Thirty-two battery leads of 16 mm² come down inside the rear of a test cabinet and leave under its door. This part closes the gap below the door, lets the leads out, takes their pull and keeps them apart from the mains wiring in front of them.

Datum: the middle of its seat, on the rear-facing steps of the two rear posts.

- Posts: M5 threads 259 mm to each side, 38 above and below. Their flanges end 248 from the middle, and their noses stand 272 from it.
- Door: lower edge 59 above. Sill: top 66 below.
- Brush entry, bought: needs an opening of 180 x 60, its middle 125 toward the cabinet's left.
- Mains distribution block: begins 126.5 forward of the seat.
- An earth stud on the right reaches in to 232 from the middle.

The leads are held by cable ties 7.6 mm wide. We build 120 cabinets a year, one in each.

Closing the gap, holding the leads and screening them from the mains are done by one piece of 2 mm steel sheet, laser-cut, folded and powder-coated.

- **Plate:** 536 x 110 mm, which leaves 4 mm to each post's nose and 4 mm to the door. Four 6.6 mm holes match the posts' M5 threads.
- **Trough:** the sheet runs on below the plate, 122 mm forward and up again. The inner wall rises 112 mm above the trough's floor, to the height of the plate's top, and stands between leads and mains. Its far face is 124 mm from the seat, 2.5 mm short of the distribution block.
- **Width:** the trough is 450 mm wide. It passes between the posts' flanges, clears the earth stud by 7 mm, and still spans the whole brush opening.
- **Pull:** 28 slots of 3 x 9 mm in the trough's floor take the ties. A tug on a lead outside therefore ends here and not at its plug.

The part in build123d (millimetres):

```python
"""Entry plate. Folded to a trough for the battery leads, whose inner wall stands between the brush and the mains"""

from build123d import *

FRAME_T = 2
CLEAR = {3: 3.4, 4: 4.5, 5: 5.5, 6: 6.6, 8: 9}
TIE_SPAN = 9
ENTRY_W = 536
ENTRY_H = 110
ENTRY_R = 4
ENTRY_SCREW = (259, 38)
BRUSH_X, BRUSH, TROUGH, TROUGH_TIE = -125, (180, 60), (450, 122), 40  # the battery leads' way out; wide and deep behind the entry plate
LACING_TIES = (15, 30)
LEAD_TIE = (3, 9)
Z = Vector(0, 0, 1)
CUT = Mode.SUBTRACT
CENTRE = [(0, 0)]


def grid(nu, nv, du, dv, at=(0, 0)):
    return [(at[0] + (i - (nu - 1) / 2) * du, at[1] + (k - (nv - 1) / 2) * dv) for i in range(nu) for k in range(nv)]


def outline(*corners):
    """A polygon of (u, v) corners; (u, v, radius) rounds one."""
    with BuildSketch() as sketch:
        Polygon(*[c[:2] for c in corners], align=None)
        for c in corners:
            if len(c) > 2:
                fillet(sketch.vertices().sort_by_distance((*c[:2], 0))[0], c[2])
    return sketch.sketch


def repeated(sketch, points):
    return Sketch([sketch.face().moved(Pos(*p)) for p in points])


def discs(d, points=CENTRE):
    with BuildSketch() as sketch:
        Circle(d / 2)
    return repeated(sketch.sketch, points)


def rects(wide, high, points=CENTRE, r=0):
    with BuildSketch() as sketch:
        RectangleRounded(wide, high, r) if r else Rectangle(wide, high)
    return repeated(sketch.sketch, points)


def folded(t, *corners):
    """Section of sheet that lies to the left of the corners; inner radius t, or a corner's third number."""
    points = [Vector(*c[:2]) for c in corners]
    lefts = [Z.cross((b - a).normalized()) for a, b in zip(points, points[1:])]
    near, far = [], []
    for c, p, before, after in zip(corners, points, lefts[:1] + lefts, lefts + lefts[-1:]):
        q = p + (before + after) * (t / (1 + before.dot(after)))
        r, turn = c[2] if len(c) > 2 else t, before.cross(after).Z
        radii = ((), ()) if abs(turn) < 1e-9 else ((r + t,), (r,)) if turn > 0 else ((r,), (r + t,))
        near.append((p.X, p.Y, *radii[0]))
        far.append((q.X, q.Y, *radii[1]))
    return outline(*near, *far[::-1])


def prism(sketch, axis, start, end, mode=Mode.ADD):
    """Extrudes along an axis; the sketch is in (y, z), (x, z) or (x, y)."""
    low, high = sorted((start, end))
    plane = {"x": Plane.YZ.offset(low), "y": Plane.XZ.offset(-high), "z": Plane.XY.offset(low)}[axis]
    extrude(plane * sketch, amount=high - low, dir=plane.z_dir, mode=mode)


def holes(d, points, axis, start, end):
    prism(discs(d, points), axis, start, end, CUT)


def lead_ties(count):
    return [x + side * TIE_SPAN for x, _ in grid(count, 1, LACING_TIES[1], 0) for side in (-1, 1)]


(wide, deep), half = TROUGH, ENTRY_H / 2
floor = -half - FRAME_T
with BuildPart() as plate:
    prism(rects(ENTRY_W, ENTRY_H, r=ENTRY_R), "y", 0, FRAME_T)
    prism(folded(FRAME_T, (0, 0), (0, floor), (-deep, floor), (-deep, half)), "x", -wide / 2, wide / 2)
    holes(CLEAR[6], grid(2, 2, 2 * ENTRY_SCREW[0], 2 * ENTRY_SCREW[1]), "y", 0, FRAME_T)
    prism(rects(*BRUSH, [(BRUSH_X, 0)], ENTRY_R), "y", 0, FRAME_T, CUT)
    prism(rects(*LEAD_TIE, [(x, -TROUGH_TIE) for x in lead_ties(LACING_TIES[0] - 1)]), "z", floor - FRAME_T, floor, CUT)

result = plate.part
```
